- Drives the main shaft of an industrial sewing machine. A motor turns it by V-belt; the operator turns it by hand, also to set the stitch length by marks.
- Distances run outward from the arm's bearing face.
- Shaft: 15 mm in diameter, ending at 41 mm, with two flats 0.5 mm deep centred at 8 mm. Seen from outside, the second lies 270 degrees anticlockwise from the first.
- Bearing retainer: a ring 31 mm inside and 58 mm outside, 1.5 mm thick. Its screw heads, on a 50 mm circle, reach 3.7 mm.
- Belt: section Z/SPZ, middle at 23 mm.
- Stitch marks: at 17, 39, 61, 85, 99, 113, 127 and 141 degrees anticlockwise from the first flat.
- 2,500 rpm; 4 N m at starting.
- Workshop with leather dust; 2,000 a year.

Belt pulley, stitch dial and hand rim share one shaft end, so I make them one iron casting, turned all over and painted.

**Hub.** It is 34 mm in diameter and bevelled to 29 mm at its end, which enters the retainer's 31 mm hole. The dial starts 12 mm further out, so a key reaches the two M6 set screws between dial and retainer. On the flats they share 4 N m / 7 mm = 570 N.

**Groove.** It is 8.5 mm wide at 2 mm depth, 11 mm deep, with a 34 degree angle. On a 70 mm outside diameter the belt runs at 66 mm, above the 63 mm that SPZ belts ask for.

**Dial.** The eight ticks, 0.9 mm wide and 0.3 mm deep, lie beside the groove, where the belt does not cover them.

**Rim.** 88 mm in diameter and 21 mm wide, with rounded edges for the hand. At 2,500 rpm it moves at 11.5 m/s, and 7,200 x 11.5² gives only 1 MPa. The end is dished 23 mm deep to save iron.

CAD program (CadQuery, mm):

```python
"""Handwheel. Rim, stitch dial and pulley in one; the groove takes a V-belt of section Z (SPZ): 8.5 at 2 deep, 11 deep, 34 degrees.
z runs outward from the hub's end, which lies 1 mm outside the arm's bearing face."""

import math
import cadquery as cq

EDGE_BREAK = 0.5  # on the groove's edges, the step beside the rim and the bore's outer mouth
MAIN_D = 15
HANDWHEEL_D = 88
DIAL_D = 70
WHEEL_HUB, BELT_GROOVE, WHEEL_RIM, WHEEL_DISH, WHEEL_END = 12, 22, 43, 41, 64  # along the handwheel
DIAL_TICKS, TICK_SPAN, TICK_WIDTH, TICK_DEPTH = (17, 39, 61, 85, 99, 113, 127, 141), (28.5, 34), 1, 0.3
WHEEL_SCREWS = [(6, 7, turn) for turn in (0, 270)]


def outline(points):
    corners = [p[:2] for p in points]
    sketch = cq.Sketch().polygon(corners + corners[:1])
    for u, v, radius in [p for p in points if len(p) > 2]:
        sketch = sketch.reset().vertices(cq.selectors.NearestToPointSelector((u, v, 0))).fillet(radius)
    return sketch.reset()


def turned(profile):
    """Revolves an outline of (radius, z) about z."""
    return cq.Workplane("XZ").placeSketch(outline(profile)).revolve(360, (0, 0, 0), (0, 1, 0))


def side_hole(d, z, turn, reach=45):
    """A radial hole from the z axis outward, for a set screw."""
    return cq.Workplane("YZ", origin=(0, 0, z)).circle(d / 2).extrude(reach).rotate((0, 0, 0), (0, 0, 1), turn)


dial, rim, hole = DIAL_D / 2, HANDWHEEL_D / 2, MAIN_D / 2
(start, end), r = TICK_SPAN, TICK_WIDTH / 2
mouth, floor = (4.25 + depth * math.tan(math.radians(17)) for depth in (2, -9))

wheel = turned([
    (hole, 0.5), (hole + 0.5, 0), (14.5, 0), (17, 2.5), (17, WHEEL_HUB, 1), (dial, WHEEL_HUB, 1.5),
    (dial, BELT_GROOVE - mouth, EDGE_BREAK), (dial - 11, BELT_GROOVE - floor),
    (dial - 11, BELT_GROOVE + floor), (dial, BELT_GROOVE + mouth, EDGE_BREAK),
    (dial, WHEEL_RIM - 3), (38, WHEEL_RIM - 2, EDGE_BREAK), (38, WHEEL_RIM), (rim, WHEEL_RIM, 2),
    (rim, WHEEL_END, 4), (34, WHEEL_END, 2), (27, WHEEL_DISH, 2),
    (hole + EDGE_BREAK, WHEEL_DISH), (hole, WHEEL_DISH - EDGE_BREAK),
])
for screw in WHEEL_SCREWS:
    wheel = wheel.cut(side_hole(*screw, reach=18))

tick = turned([(0, start), (r, start, r - 0.01), (r, end, r - 0.01), (0, end)]).translate((dial - TICK_DEPTH + r, 0, 0))
for turn in DIAL_TICKS:
    wheel = wheel.cut(tick.rotate((0, 0, 0), (0, 0, 1), turn))

result = wheel
```
